A micro servo hangs in its panel by this cover, which also closes the gear room and holds the shafts' upper ends. Sizes in mm; x from the case's middle toward the output, z from the servo's bottom face.

- Panel: front face at z 19.2, cut-out 23.6×12.6, M2 screws on 28×7; at most 36 overall.
- Case body: meets the cover at z 18.2; its lip is 21.52×10.32, corners cut, 0.6 high.
- Ball bearing 8 across, z 24.4–26.4, x 5.9: 173 N sideways at a stall. It must come off by hand. A 5 mm shaft passes up through it; the horn needs the shaft free above z 27.5.
- Two knurled bushes Ø2.52, z 23.85–25.1, at x −0.1 (118 N) and −5.8.
- Gears: Ø9.43 at x −0.1 to z 23.75; at x −5.8 Ø9.48 to z 20.4, Ø7 to 22.3, Ø2.95 to 23.75; Ø9.3 at x 5.9 to 22.5.
- Four 1 mm thread-forming screws on 20.7×9.6, tips at z 21.1.
- Dry rooms; 50,000 a year.

Bearing seat, bush seats and screw holes all open downward, so one mould core forms them together. I mould the cover in PA6-GF30, parted at the underside of the mounting tabs.

The tabs are 1.1 mm thick and 32 mm over all, with 2.5 mm holes for M2 screws and a 0.4 mm blend into the end walls.

The bearing sits in a stepped boss, 9.4 mm across at the top, which leaves 0.7 mm round it. The seat is only 0.01 mm under size, so the cover should pull off by hand, and its shoulder clears the inner ring.

The bushes end at z 25.1. The sunk field of the roof, at 25.3, would leave 0.2 mm over them, so raised pads at 25.8 make it 0.7 mm, or 0.55 mm under the gate's dimple. At the motor end the gears are lower, and the roof slopes down with them.

Pilot holes of 0.85 mm, 3.5 mm deep, give the screws 2.9 mm of depth in the plastic, lead-in included.

The model, in CadQuery:

```python
"""Top cover."""

import cadquery as cq


class Gear:
    def __init__(self, module, teeth, shift, topping=0):
        self.module, self.teeth, self.shift, self.topping = module, teeth, shift, topping


FIRST_PINION, SECOND_WHEEL = Gear(0.2, 11, 0.3, 0.25), Gear(0.2, 46, -0.3)  # the pinion's tips stay outside the output wheel's
SECOND_PINION = Gear(0.25, 9, 0.45, 0.06)
THIRD_PINION, OUTPUT_WHEEL = Gear(0.25, 12, 0.4), Gear(0.25, 35, 0.1)


def centres(a, b):
    return a.module * ((a.teeth + b.teeth) / 2 + a.shift + b.shift)


def tip_d(gear):
    return gear.module * (gear.teeth + 2 * (1 + gear.shift - gear.topping))


OUTPUT_X = 5.9
CENTRE_X = OUTPUT_X - centres(THIRD_PINION, OUTPUT_WHEEL)
END_X = CENTRE_X - centres(FIRST_PINION, SECOND_WHEEL)
LEAD_IN = 0.3  # where one piece has the whole lead-in
MOUTH_LEAD = 0.1
END_PLAY = 0.05
THIRD_Z = 22.75
THIRD_FACE = 1.0
TRAIN_TOP = THIRD_Z + THIRD_FACE
BUSH_D = 2.5
BUSH_L = 1.25
BUSH_Z = TRAIN_TOP + 2 * END_PLAY
UPPER_BEARING, UPPER_Z = (5, 8, 2), 24.4  # 675ZZ
UPPER_TOP = UPPER_Z + UPPER_BEARING[2]
DRAFT = 0.5
UPPER_SEAM = 18.2
ROOF = 25.5
COVER_L, COVER_W, COVER_R = 23.0, 12.0, 1.0
ROOF_EDGE = 0.6
SCREW_PITCH = (20.7, 9.6)
SCREW_HOLE, SCREW_PILOT, PILOT_DEPTH = 1.1, 0.85, 3.5
DIMPLE_D, DIMPLE_DEPTH, GATE_D = 1.9, 0.15, 0.8
GEAR_ROOM = (21.6, 10.4, 2.3)  # length, width, corner: 0.2 clear of the wheels
UPPER_GRIP = 0.01
CEILING, SLOPE_WALL = BUSH_Z + 2 * END_PLAY, 1.0
SLOPE_X, SLOPE_END_Z, SLOPE_BLEND = -6.4, 22.5, 2.0
SLOPE = (ROOF - SLOPE_END_Z) / (SLOPE_X + COVER_L / 2)
TAB_Z, TAB_T, TAB_SPAN, TAB_R, TAB_BLEND = 19.2, 1.1, 32.0, 0.8, 0.4
TAB_HOLE_D, TAB_PITCH = 2.5, (28, 7)  # for M2 mounting screws
SLOT_W, SLOT_DEPTH, SLOT_EDGE = 1.8, 3.2, 0.5
STEP_D, STEP_TOP, BOSS_D, BOSS_TOP, BOSS_EDGE, OUTPUT_HOLE = 10.6, 25.9, 9.4, 27.1, 0.6, 5.4
PAD_TOP, PAD_W, PAD_END_X, PAD_FOOT_X, PAD_BLEND, ROUND_PAD_D = 25.8, 5.2, -7.6, -9.6, 2.0, 4.2
GROOVE_W, GROOVE_DEPTH, ROOF_DIMPLE_X = 0.7, 0.2, -4.3


def level(z):
    return cq.Workplane("XY", origin=(0, 0, z))


def rounded_rectangle(length, width, radius):
    return cq.Sketch().rect(length, width).vertices().fillet(radius).reset()


def gear_room_outline():
    """The gear room in plan: its corners cut inside the screws."""
    length, width, corner = GEAR_ROOM
    return cq.Sketch().rect(length, width).vertices().chamfer(corner).reset().vertices().fillet(1.2).reset()


def slope_z(x):
    return ROOF - SLOPE * (SLOPE_X - x)


def above_roof(z, drop=0.0):
    """All that lies above a roof at height z, which slopes at the motor end."""
    far, knee = COVER_L, SLOPE_X - (ROOF - drop - z) / SLOPE
    return (
        cq.Workplane("XZ")
        .polyline([(-far, slope_z(-far) - drop), (knee, z), (far, z), (far, 2 * ROOF), (-far, 2 * ROOF)])
        .close()
        .extrude(COVER_W, both=True)
    )


def flared_hole(diameter, depth, mouth_d, lead):
    """A hole upwards from the origin, with a conical mouth."""
    return (
        cq.Workplane("XZ")
        .polyline([(0, 0), (mouth_d / 2, 0), (diameter / 2, lead), (diameter / 2, depth), (0, depth)])
        .close()
        .revolve(360, (0, 0, 0), (0, 1, 0))
        .val()
    )


tab_top = TAB_Z + TAB_T
room = (
    level(UPPER_SEAM)
    .placeSketch(gear_room_outline())
    .extrude(CEILING - UPPER_SEAM, taper=DRAFT)
    .cut(above_roof(CEILING, SLOPE_WALL))
)

cover = (
    level(tab_top)
    .placeSketch(rounded_rectangle(COVER_L, COVER_W, COVER_R))
    .extrude(ROOF - tab_top, taper=DRAFT)
    .cut(above_roof(ROOF))
    .edges(cq.selectors.NearestToPointSelector((SLOPE_X, 0, ROOF)))
    .fillet(SLOPE_BLEND)
)
cover = (
    cover.faces()
    .filter(lambda face: face.normalAt().z > 0.5)
    .edges()
    .filter(lambda edge: abs(edge.Center().y) > 1 or abs(edge.Center().x) > COVER_L / 2 - 1)
    .fillet(ROOF_EDGE)
)

# Mounting tabs, blended into the end walls, and the skirt
cover = (
    cover.union(level(TAB_Z).rect(TAB_SPAN + 2, COVER_W + 2).extrude(TAB_T))
    .edges(
        cq.selectors.BoxSelector(
            (-COVER_L / 2 - 0.1, -COVER_W / 2 - 0.1, tab_top - 0.1),
            (COVER_L / 2 + 0.1, COVER_W / 2 + 0.1, tab_top + 0.1),
            boundingbox=True,
        )
    )
    .fillet(TAB_BLEND)
)
tabs = (
    level(TAB_Z)
    .placeSketch(rounded_rectangle(TAB_SPAN, COVER_W, TAB_R))
    .extrude(ROOF)
    .cut(level(TAB_Z).rarray(TAB_SPAN, 1, 2, 1).slot2D(2 * SLOT_DEPTH, SLOT_W).extrude(ROOF))
    .edges("|Z")
    .filter(lambda edge: abs(edge.Center().x) > TAB_SPAN / 2 - 0.1 and abs(edge.Center().y) < SLOT_W)
    .fillet(SLOT_EDGE)
    .cut(level(TAB_Z).rarray(*TAB_PITCH, 2, 2).circle(TAB_HOLE_D / 2).extrude(ROOF))
)
skirt = level(UPPER_SEAM).placeSketch(rounded_rectangle(COVER_L, COVER_W, COVER_R)).extrude(TAB_Z - UPPER_SEAM)
cover = cover.intersect(tabs).union(skirt)

# Shallow field on the roof, with the pads over the two pins
field = (
    level(ROOF - GROOVE_DEPTH)
    .center((PAD_END_X + OUTPUT_X) / 2, 0)
    .rect(OUTPUT_X - PAD_END_X, PAD_W + 2 * GROOVE_W)
    .extrude(GROOVE_DEPTH)
)
pad = (
    cq.Workplane("XZ")
    .polyline([(PAD_FOOT_X, slope_z(PAD_FOOT_X) - 0.1), (CENTRE_X, CEILING), (CENTRE_X, PAD_TOP), (PAD_END_X, PAD_TOP)])
    .close()
    .extrude(PAD_W / 2, both=True)
    .edges(cq.selectors.NearestToPointSelector((PAD_END_X, 0, PAD_TOP)))
    .fillet(PAD_BLEND)
    .cut(level(ROOF).center(CENTRE_X, 0).circle(ROUND_PAD_D / 2 + GROOVE_W).extrude(2, both=True))
    .cut(level(PAD_TOP).center(ROOF_DIMPLE_X, 0).circle(DIMPLE_D / 2).circle(GATE_D / 2).extrude(-DIMPLE_DEPTH))
)
round_pad = (
    level(CEILING)
    .center((CENTRE_X + OUTPUT_X) / 2, 0)
    .slot2D(OUTPUT_X - CENTRE_X + ROUND_PAD_D, ROUND_PAD_D)
    .extrude(PAD_TOP - CEILING)
)
cover = cover.cut(field).union(pad).union(round_pad)

# Stepped boss over the upper bearing
step = (
    level(CEILING)
    .center(OUTPUT_X, 0)
    .circle(STEP_D / 2)
    .extrude(STEP_TOP - CEILING)
    .faces(">Z")
    .edges()
    .fillet(BOSS_EDGE / 2)
)
boss = (
    level(CEILING)
    .center(OUTPUT_X, 0)
    .circle(BOSS_D / 2)
    .extrude(BOSS_TOP - CEILING)
    .faces(">Z")
    .edges()
    .fillet(BOSS_EDGE)
)
cover = cover.union(step.union(boss)).cut(room)

# Bearing seat: its shoulder bears on the outer ring only
seat_r, mouth_r = (UPPER_BEARING[1] - UPPER_GRIP) / 2, UPPER_BEARING[1] / 2 + LEAD_IN
shoulder_r = UPPER_BEARING[1] / 2 - 0.5
seat = (
    cq.Workplane("XZ", origin=(OUTPUT_X, 0, 0))
    .polyline(
        [
            (0, CEILING),
            (mouth_r, CEILING),
            (seat_r, CEILING + mouth_r - seat_r),
            (seat_r, UPPER_TOP),
            (shoulder_r, UPPER_TOP),
            (shoulder_r, UPPER_TOP + 0.1),
            (OUTPUT_HOLE / 2, UPPER_TOP + 0.1),
            (OUTPUT_HOLE / 2, BOSS_TOP),
            (0, BOSS_TOP),
        ]
    )
    .close()
    .revolve(360, (0, 0, 0), (0, 1, 0))
)
cover = cover.cut(seat)

# Room for the second pinion, seats of the bushes and pilot holes of the screws
pinion_room = level(CEILING).center(END_X, 0).circle(tip_d(SECOND_PINION) / 2 + 0.2).extrude(-2)
bush_seat = flared_hole(BUSH_D, BUSH_Z + BUSH_L - CEILING, BUSH_D + 2 * MOUTH_LEAD, MOUTH_LEAD)
pilot = flared_hole(SCREW_PILOT, PILOT_DEPTH, SCREW_HOLE, LEAD_IN)
cover = (
    cover.cut(pinion_room)
    .cut(level(CEILING).pushPoints([(CENTRE_X, 0), (END_X, 0)]).eachpoint(lambda loc: bush_seat.moved(loc), True))
    .cut(level(UPPER_SEAM).rarray(*SCREW_PITCH, 2, 2).eachpoint(lambda loc: pilot.moved(loc), True))
)

result = cover
```
